- Outer half of a toy puppy's right front leg, shaped as thigh, shin and paw. With its inner half it encloses a one-way wheel.
- Datum: the point where the wheel meets the floor. X rearward, Z up, distances outward from the leg's middle plane, where the halves meet.
- Wheel: 18 mm across, hub 10.6 mm wide, on a 2 mm steel pin at Z 9 that reaches 9 mm outward.
- Pawl: pivots at X 5, Z 20.5. Its barrel is 10.6 mm wide with a 2.6 mm bore.
- Inner half: 2.45 mm sockets at the pawl's pivot, from 5.45 to 7.2 mm beyond the middle plane, and at X 9.5, Z 42, from the plane to 4 mm beyond it. The leg hangs on its stub at X 10.5, Z 53, behind which a 7 mm tube reaches the middle plane.
- Load: 70 N on the paw in any direction, 15 mm above the floor.
- The wheel must stand clear of the sole. 100,000 a year.

The leg is hollow and holds loose parts, so I lay them in this half and glue the other on. It is an ABS shell with 1.6 mm walls, drawn sideways from the middle plane.

The pawl needs a pivot and the halves need locating, so one long peg does both. It runs through the pawl's barrel, tapers to 2.3 mm and ends in the inner half's socket. A short peg at the knee stops the halves from turning on each other.

The wheel's pin sits in a blind 2.04 mm bore. The boss round it ends 5.45 mm from the middle plane, so the hub has 0.15 mm of play on this side. The sole lies at 4.1 mm, which lets the wheel stand out by as much.

A pull leaves through the stub on the other half. A tube here meets the one behind the stub, so this wall shares a push. The tubes only butt, so an outward pull on this half hangs on the glue, nearly all of it on the rim. That is over 200 mm² at 1.6 mm wide, so 70 N makes 0.35 MPa at most on average and about 1 MPa at the paw, where the pull is off centre. Well-cemented ABS bears several times that, but the glue must run all round.

CAD program (CadQuery, mm):

```python
"""Right front outer."""

import math
import cadquery as cq

WALL = 1.6  # all shells
SEAM = 53  # height of the body's seam, the shoulders and the hips
FRONT_X = -39  # wheels
SHOULDER_X = -28.5
WHEEL_R = 9
PAW = [(z, x0, x1, -w, w) for z, x0, x1, w in (
    (4.1, -3, 3, 2.5), (4.5, -8.3, 8.3, 7), (5.8, -12.4, 12.4, 10.4), (7.9, -14.2, 14.5, 12.1), (11.5, -14.8, 15.5, 12.8), (16, -14.2, 15.2, 12.3), (20, -12, 13.8, 10.5),
    (23, -8, 11.5, 7.8), (24.6, -2.5, 7, 4), (25, 1, 4, 1.3))]
FRONT_SHIN = [(z, x0, x1, -w, w) for z, x0, x1, w in (
    (15, -3, 10, 6), (19, -5.8, 12.5, 8.3), (24, -6.2, 13.3, 9), (30, -4, 13.1, 8.2), (36, -0.5, 11.8, 6.3), (41, 3, 10, 3.6))]
THIGH = [(s, -w, w, -out, inner) for s, w, out, inner in (
    (-16.3, 1.3, 1, 0.8), (-15.7, 4, 3.2, 2.5), (-13, 7.6, 6, 4.8), (-7, 10.7, 8.2, 7.2), (1, 11.5, 8.9, 8.8), (8, 10.5, 8.1, 9), (13, 7.8, 6.1, 7.3),
    (15.7, 4, 3.2, 3.9), (16.3, 1.3, 1, 1.2))]
THIGH_AT, THIGH_LEAN = (9.5, 48), 14  # thigh's middle and lean
BOSS = 4.6
STUB_CORE = 4.6
LEG_PEG, LEG_PEG_Z = 2.4, 42
SHAFT = 2
HUB_W = 10.6
RATCHET_ROOT = 4.7  # root radius
PAWL_AT = (5, 20.5)
PAWL_L = 9
PAWL_BACK = 3.2
PAWL_LIFT = 14
UPRIGHT = cq.Location(cq.Plane(origin=(0, 0, 0), xDir=(0, 0, 1), normal=(0, 1, 0)))  # rows rise in Z, the draw is along Y


def section(x, y0, y1, z0, mid, power, slope):
    """The outline across X at x, from mid down to z0. It leans in from mid by slope, the draft."""
    y, half, high = (y0 + y1) / 2, (y1 - y0) / 2, z0 - mid
    lean = min(slope * abs(high), 0.6 * half)
    turns = [k * math.pi / 200 for k in range(201)]
    rise = [abs(math.sin(t)) ** (2 / power) if 0 < k < 200 else 0 for k, t in enumerate(turns)]
    fine = [(y + (half - lean * r) * math.copysign(abs(math.cos(t)) ** (2 / power), math.cos(t)), mid + high * r) for t, r in zip(turns, rise)]
    run = [0]
    for a, b in zip(fine, fine[1:]):
        run.append(run[-1] + math.dist(a, b))
    points = [fine[0]]
    for k in range(1, 12):
        s = run[-1] * k / 12
        i = sum(d <= s for d in run) - 1
        t = (s - run[i]) / (run[i + 1] - run[i])
        points.append([a + (b - a) * t for a, b in zip(fine[i], fine[i + 1])])
    points.append(fine[-1])
    ways = [cq.Vector(0, -lean, end * high).normalized() * (run[-1] / 12) for end in (1, -1)]
    return cq.Wire.assembleEdges([
        cq.Edge.makeLine(cq.Vector(x, y0, mid), cq.Vector(x, y1, mid)),
        cq.Edge.makeSpline([cq.Vector(x, *p) for p in points], tangents=ways, parameters=list(range(13)), scale=False),
    ])


def even(rows, count):
    """Rows at even steps, on curves that pass through the given ones and never overshoot them."""
    steps = [math.hypot(b[0] - a[0], max(abs(v - u) for u, v in zip(a[1:], b[1:]))) for a, b in zip(rows, rows[1:])]
    rates = [[(v - u) / h for u, v in zip(a, b)] for a, b, h in zip(rows, rows[1:], steps)]
    slopes = [rates[0], *([2 * p * q / (p + q) if p * q > 0 else 0 for p, q in zip(a, b)] for a, b in zip(rates, rates[1:])), rates[-1]]
    out = []
    for i in range(count):
        s, k = i * sum(steps) / (count - 1), 0
        while k < len(steps) - 1 and s > steps[k]:
            s, k = s - steps[k], k + 1
        t, h = s / steps[k], steps[k]
        out.append([(1 + 2 * t) * (1 - t) ** 2 * a + t * (1 - t) ** 2 * h * p + t * t * (3 - 2 * t) * b + t * t * (t - 1) * h * q
                    for a, b, p, q in zip(rows[k], rows[k + 1], slopes[k], slopes[k + 1])])
    return out


def laid(rows, wall, count):
    """The rows of the outside, or of what lies a wall's thickness inside it."""
    if wall:
        fine, inner = even(rows, 400), []
        first, last = fine[0][0], fine[-1][0]
        for r in fine[::7]:
            x = first + wall + (r[0] - first) * (1 - 2 * wall / (last - first))
            near = [(q, math.sqrt(max(wall ** 2 - (q[0] - x) ** 2, 0))) for q in fine if abs(q[0] - x) <= wall + 1e-9]
            y0, z0 = (max(q[i] + d for q, d in near) for i in (1, 3))
            y1, z1 = (min(q[i] - d for q, d in near) for i in (2, 4))
            if min(y1 - y0, 2 * z1, -2 * z0) > 1:
                inner.append((x, y0, y1, z0, z1))
        rows = inner
    return even(rows, count)


def body(rows, power, wall, at, count, draft=1.5):
    """The outer half of a smooth solid through rows. With wall: the room inside it, which reaches a little past the seam."""
    rows = laid(rows, wall, count)
    mid = 0.4 if wall else 0
    near = [(rows[max(k - 1, 0)], rows[min(k + 1, len(rows) - 1)]) for k in range(len(rows))]
    steep = [min(math.hypot(1, max(abs(b[1] - a[1]), abs(b[2] - a[2])) / (b[0] - a[0])), 4) for a, b in near]
    return cq.Solid.makeLoft([
        section(*r[:4], mid, power, math.tan(math.radians(draft)) * s).moved(at) for r, s in zip(rows, steep)
    ])


def peg(p, start, end, d, draft=0.6):
    """A round post or hole along Y: d across at start, and wider by its draft toward end."""
    length = abs(end - start)
    return cq.Solid.makeCone(d / 2, d / 2 + length * math.tan(math.radians(draft)), length,
                             cq.Vector(p[0], start, p[1]), cq.Vector(0, end - start, 0))


def clipped(shapes, by):
    """What lies of each shape inside another."""
    return cq.Workplane().newObject([s for shape in shapes for s in shape.intersect(by).Solids()])


def leg_bodies(wall=0):
    x, z = THIGH_AT
    thigh_at = cq.Location((x, 0, z), (0, 1, 0), THIGH_LEAN) * UPRIGHT
    return [body(PAW, 2.3, wall, UPRIGHT, 16), body(FRONT_SHIN, 2.3, wall, UPRIGHT, 10), body(THIGH, 2.4, wall, thigh_at, 16)]


def pawl_angle():
    """How the pawl is turned when it rests in a gap."""
    reach, r = math.dist(PAWL_AT, (0, WHEEL_R)), RATCHET_ROOT + 0.03
    up = math.degrees(math.atan2(PAWL_AT[1] - WHEEL_R, PAWL_AT[0]))
    return up - math.degrees(math.acos((reach ** 2 + PAWL_L ** 2 - r ** 2) / (2 * reach * PAWL_L)))


def pawl_stop():
    """Where each half has a peg against the pawl's falling over when the toy is turned upside down. In this leg the pawl's arm lies on the inner side, so the inner half's peg stops it and this half's is idle."""
    off = PAWL_BACK + 1.05
    r = math.hypot(PAWL_L - 3, off)
    turn = math.radians(pawl_angle() - PAWL_LIFT) + math.atan2(off, 3 - PAWL_L)
    return (PAWL_AT[0] + r * math.cos(turn), PAWL_AT[1] + r * math.sin(turn))


def leg_half():
    """The outer half, with the pegs."""
    axle, knee, shoulder = (0, WHEEL_R), (THIGH_AT[0], LEG_PEG_Z), (SHOULDER_X - FRONT_X, SEAM)
    gap = -(HUB_W / 2 + 0.15)

    paw, shin, thigh = leg_bodies()
    half = cq.Workplane(obj=paw).union(shin).union(thigh)
    for room in leg_bodies(WALL):
        half = half.cut(room)

    # bosses, ending within the wall
    paw, shin, thigh = leg_bodies(WALL / 2)
    for_pawl = [peg(PAWL_AT, gap, -14, BOSS), peg(pawl_stop(), -2.5, -14, 2)]
    half = (
        half.union(clipped([peg(axle, gap, -14, BOSS), *for_pawl], paw))
        .union(clipped(for_pawl, shin))
        .union(clipped([peg(knee, 0, -10, BOSS), peg(shoulder, 0, -10, STUB_CORE + 2.4)], thigh))  # the tube passes a push between the stub and both halves; an outward pull is left to the glue
    )

    wheel_slot = (
        cq.Workplane("XZ", origin=(0, 1, 0))
        .center(0, 7.6 / 2)
        .rect(2 * 9.4, 7.6)
        .extrude(1 + HUB_W / 2 + 0.4, taper=1)
    )
    shaft = cq.Workplane("XZ").center(*axle).circle((SHAFT + 0.04) / 2).extrude(9.6)

    return (
        half.cut(wheel_slot)
        .cut(shaft)
        .union(peg(PAWL_AT, 6.8, gap - 0.5, LEG_PEG - 0.1, 0.5))
        .union(peg(knee, 3, -0.5, LEG_PEG - 0.05))
        .cut(peg(shoulder, -6.8, 1, STUB_CORE + 0.2))
    )


result = leg_half().mirror("XZ")
```
